The front of a bench heater needs a coloured, printed field round its controls, with a power scale and lamp markings that survive wiping with 70% ethanol.

It goes on a coated steel wall, round, 100 mm in radius and upright. Heights are from the bench. The wall is free from 19 to 78 mm. In the middle, at 47 mm, a control comes through with a hexagon nut 12.7 mm across flats, tightened directly on the steel. Its knob has a skirt 24 mm across that runs 1 mm off the printed face and turns through 300°. At 28.5° to either side, 47.5 mm up, are lamps with 10 mm threaded barrels and 15 mm bezels, which may clamp on the printed field.

The wall gets warm in use. Quantity: 6,000 a year.

Printing on a round painted wall is awkward, so I print flat and stick the result on. The part is a polyester film 0.3 mm thick with adhesive, cut on a steel-rule die. The film is clear and printed on its back, between polyester and adhesive, so that a wipe with ethanol rubs on polyester and not on ink. Bent to a 100 mm radius its surface stretches by only 0.3 / 200 = 0.15%, so it has little urge to spring off.

It is 200 mm long round the wall and 49 mm high, from 24.5 to 73.5 mm above the bench. That takes in both lamps with a wide margin and stays clear of the limits above and below. The corners are rounded 3 mm, because a sharp corner lifts first when wiped.

The lamp holes are 10.4 mm, hidden and held down by the 15 mm bezels. The middle hole is 19 mm. The nut measures 14.7 mm over its corners, so it seats on steel and not on film, and the knob's skirt still covers the hole's edge by 2.5 mm all round.

The model, in FreeCAD:

```python
"""Panel film, bent as on the wall. Its z = 0 is its mid-height, 49 mm above the bench."""

import math

import FreeCAD as App
import Part
from FreeCAD import Vector

BASE_R = 100
FILM = 0.3
FACE_R = BASE_R + FILM
PANEL_L, PANEL_H, PANEL_Z, PANEL_ROUND = 200, 49, 49, 3
LAMP_ANGLE, LAMP_Z = 28.5, 47.5
LAMP_THREAD = 10
KNOB_Z = 47
KNOB_D = 24


def on_wall(angle, z, r=BASE_R):
    """A place on the round wall: its z points outward and its y up."""
    turn = App.Placement(Vector(0, 0, 0), App.Rotation(Vector(0, 0, 1), angle))
    return turn * App.Placement(Vector(0, -r, z), App.Rotation(Vector(1, 0, 0), 90))


LAMP_HOLES = [(a, LAMP_Z, LAMP_THREAD + 0.4) for a in (-LAMP_ANGLE, LAMP_ANGLE)]
PANEL_HOLES = [*LAMP_HOLES, (0, KNOB_Z, KNOB_D - 5)]  # clear of the potentiometer's nut


def film(length, height, corner):
    """A film of that length laid on the base's wall, about the angle 0."""
    half = math.degrees(length / 2 / BASE_R)
    section = Part.Face(Part.makePolygon([
        Vector(BASE_R, 0, -height / 2),
        Vector(BASE_R, 0, height / 2),
        Vector(FACE_R, 0, height / 2),
        Vector(FACE_R, 0, -height / 2),
        Vector(BASE_R, 0, -height / 2),
    ]))
    section.rotate(Vector(0, 0, 0), Vector(0, 0, 1), -90 - half)
    part = section.revolve(Vector(0, 0, 0), Vector(0, 0, 1), 2 * half)
    corners = [edge for edge in part.Edges if abs(edge.Length - FILM) < 0.01]
    return part.makeFillet(corner, corners)


panel = film(PANEL_L, PANEL_H, PANEL_ROUND)
for angle, z, d in PANEL_HOLES:
    hole = Part.makeCylinder(d / 2, 4, Vector(0, 0, -2))
    hole.Placement = on_wall(angle, z - PANEL_Z)
    panel = panel.cut(hole)

result = panel
Part.show(result)
```
